The operator of a small planter walks close to a belt drive. This part closes the outer side of its guard and carries the belt's adjuster.

Datum is the lower shaft, with x to the rear and z up, in mm. The upper shaft is at (403, 295). Both pulleys are 120 across.

- The guard's skirt is sheet strip, welded on edge to the inner side: 78 outside radius round the upper pulley, 64.75 round the lower one. Its upper run stays 64.75 from the line between the shafts; the lower run is tangent to both ends.
- Three posts take M6 bolts at (87, 64), (391, 362) and (470, 307).
- Lower shaft: a hub of 56 diameter stands out through the part, under a push-in cap for a 66 hole.
- Upper shaft: a 70 handwheel must pass. The adjuster's flange, 98 across, bears on the inside by two M5 screws at radius 43, at 55 and 235 degrees.

Mud and rain; 300 a year.

A guard carries little load, and its welded skirt stiffens it. So 1.5 mm S235 sheet is enough, laser-cut flat with all its holes.

The outline follows the skirt and stands just outside it: 79.5 mm radius round the upper shaft and 66 mm round the lower one. That leaves a ledge of 1.25 to 1.5 mm for the weld. On the upper side, a hollow of 30 mm radius leads from the wide end into the straight run along the belt.

The lower opening is 66 mm, for the cap. The upper one is 72 mm: the handwheel passes with 1 mm all round, while the 98 mm flange still has a 13 mm ring to bear on. Its screws have 5.5 mm holes in the middle of that ring, and the posts have 6.6 mm holes. All fixings are reached from outside.

The part in FreeCAD (millimetres):

```python
"""Shield plate. The lower shaft, the brief's datum, is at (-77, 317) here; y is the brief's z, and z runs inward from the outer face."""

from math import acos, atan2, cos, degrees, dist, radians, sin
import FreeCAD as App
import Part
from FreeCAD import Vector


def polar(r, angle, about=(0, 0)):
    return (about[0] + r * cos(radians(angle)), about[1] + r * sin(radians(angle)))


def heading(a, b):
    return degrees(atan2(b[1] - a[1], b[0] - a[0]))


def plus(a, b):
    return (a[0] + b[0], a[1] + b[1])


def ring_of(r, count, first=0, about=(0, 0)):
    return [polar(r, first + 360 * k / count, about) for k in range(count)]


CLEAR = {3: 3.4, 4: 4.5, 5: 5.5, 6: 6.6, 8: 9, 10: 11, 12: 13}
PTO = (-77, 317)
PLANT_IN = (326, 612)
SPACING_WHEEL = (70, 18)
ADJUSTER_SCREWS = ring_of(43, 2, 55)
SHIELD_CAP = 66
SHIELD_R = 78
SHIELD_T = 1.5
SHIELD_POSTS = [polar(68, 10, PLANT_IN), polar(68, 100, PLANT_IN), (10, 381)]
BAND_R = 64  # the belt guard's lower part


def wrap(*circles):
    """The outline that a string takes round circles (x, y, r), anticlockwise; a negative r is a hollow."""
    normals = [heading(a, b) - degrees(acos(max(-1, min(1, round((a[2] - b[2]) / dist(a[:2], b[:2]), 12))))) for a, b in zip(circles, circles[1:] + circles[:1])]
    edges = []
    for k, (c, after) in enumerate(zip(circles, circles[1:] + circles[:1])):
        turn = (normals[k] - normals[k - 1]) % 360 - (360 if c[2] < 0 else 0)
        if c[2]:
            edges.append(Part.Arc(*(Vector(*polar(c[2], normals[k - 1] + turn * t, c), 0) for t in (0, 0.5, 1))).toShape())
        a, b = polar(c[2], normals[k], c), polar(after[2], normals[k], after)
        if dist(a, b) > 1e-4:
            edges.append(Part.LineSegment(Vector(*a, 0), Vector(*b, 0)).toShape())
    return Part.Face(Part.Wire(edges))


def holes(d, places, z0=-1, z1=SHIELD_T + 1):
    """Cutters for round holes from z0 to z1."""
    return [Part.makeCylinder(d / 2, z1 - z0, Vector(*p, z0)) for p in places]


plate = wrap(
    (*PTO, BAND_R + 2),
    (*PLANT_IN, SHIELD_R + 1.5),
    (*polar(BAND_R + 32, heading(PLANT_IN, PTO) - 90, polar(53, heading(PLANT_IN, PTO), PLANT_IN)), -30),
).extrude(Vector(0, 0, SHIELD_T))

result = plate.cut(
    holes(CLEAR[6], SHIELD_POSTS)
    + holes(SHIELD_CAP, [PTO])
    + holes(SPACING_WHEEL[0] + 2, [PLANT_IN])
    + holes(CLEAR[5], [plus(q, PLANT_IN) for q in ADJUSTER_SCREWS])
)
Part.show(result)
```
